Please design the piece that carries a wheel axle in the side of a bomb disposal robot. There are six per robot, 72 a year.

Measure z outward from the outer face of the 8 mm hull side, on the axle's centre.

- Axle: two 35 × 72 × 23 bearings at z = -16 to 7 and 41 to 64; a 42 × 72 × 8 seal at 66 to 74. The turning hub starts at 78.
- Hull side: opening 82.2 mm high, and 9 mm ways for M8 screws at ±25 along the hull and ±54 up and down. At the four end axles all of these are 20 mm longer along the hull, because the piece slides to tension a chain. An M8 screw, centred at z = 8, pushes on its rim.
- Loads: chains pull 7.9 kN along the hull at z = -66.5 and 6.0 kN upward at z = -38.5. The wheel pushes up with 3.4 kN at z = 81.

Expect rain, mud and hosing down.

Two bearings must stay in line under chain pulls that act well inside the hull. The inner one takes 7.9 × 119 / 57 = 16.5 kN one way and 6.0 × 91 / 57 = 9.6 kN the other, 19 kN together. Spread over 72 × 23 mm that is 11.5 MPa, which aluminium 6061 bears easily.

The piece is round, so it is turned from bar. Both ends are bored for the bearings, and a 65 mm land between them gives each a shoulder. The outer bore runs on to take the seal.

An 82 mm spigot passes through the hull opening and guides the sliding. The flange is 140 mm across and 12 mm thick. It covers the lengthened spigot opening and gives the tensioning screw a full edge to push on. At the ends of the travel the screw ways show about 5 mm past it and need sealant. Four 9 mm holes take the M8 screws.

The outer end stops at z = 75, 3 mm short of the hub.

The part in FreeCAD (millimetres):

```python
"""Axle housing. Here z runs outward from the hull's middle: the hull side's outer face, the brief's z = 0, lies at z = 240. x runs along the hull, y up."""

import FreeCAD as App
import Part
from FreeCAD import Vector

CLEARANCE = {3: 3.4, 4: 4.5, 5: 5.5, 6: 6.6, 8: 9.0, 10: 11.0}
K6 = 0.012
UP = Vector(0, 0, 1)
BOTH = (1, -1)

HULL_HALF = 240
SIDE_T = 8
AXLE_BEARING = (35, 72, 23)
BEARINGS_AT = (224, 281)
HUB_FROM = 318
HOUSING_PILOT = 82
HOUSING_FLANGE = 140
HOUSING_T = 12
HOUSING_HOLES = (25, 54)
HOUSING_SCREWS = [Vector(a * HOUSING_HOLES[0], b * HOUSING_HOLES[1], HULL_HALF + HOUSING_T) for a in BOTH for b in BOTH]


def turned(*points):
    """Revolves (diameter, z) or (diameter, z, chamfer) about z."""
    spots, corners = [Vector(p[0] / 2, 0, p[1]) for p in points], []
    for k, p in enumerate(points):
        near = (spots[k - 1], spots[(k + 1) % len(spots)])
        corners += [spots[k] + (n - spots[k]).normalize() * p[2] for n in near] if len(p) > 2 else [spots[k]]
    face = Part.Face(Part.makePolygon(corners + corners[:1]))
    return face.revolve(Vector(0, 0, 0), UP, 360)


def clear(size, grip, seats):
    """Clearance holes."""
    return [Part.makeCylinder(CLEARANCE[size] / 2, grip, seat - UP * grip) for seat in seats]


d, w = AXLE_BEARING[1] - K6, AXLE_BEARING[2]
inner, outer, end = BEARINGS_AT[0], BEARINGS_AT[1], HUB_FROM - 3
part = turned((d, inner, 0.5), (HOUSING_PILOT, inner, 1), (HOUSING_PILOT, HULL_HALF), (HOUSING_FLANGE, HULL_HALF, 0.5), (HOUSING_FLANGE, HULL_HALF + HOUSING_T, 0.5),
              (84, HULL_HALF + HOUSING_T), (84, end, 1), (d, end, 1), (d, outer), (d - 7, outer), (d - 7, inner + w), (d, inner + w))
part = part.cut(clear(8, HOUSING_T + SIDE_T, HOUSING_SCREWS))

result = part
Part.show(result)
```
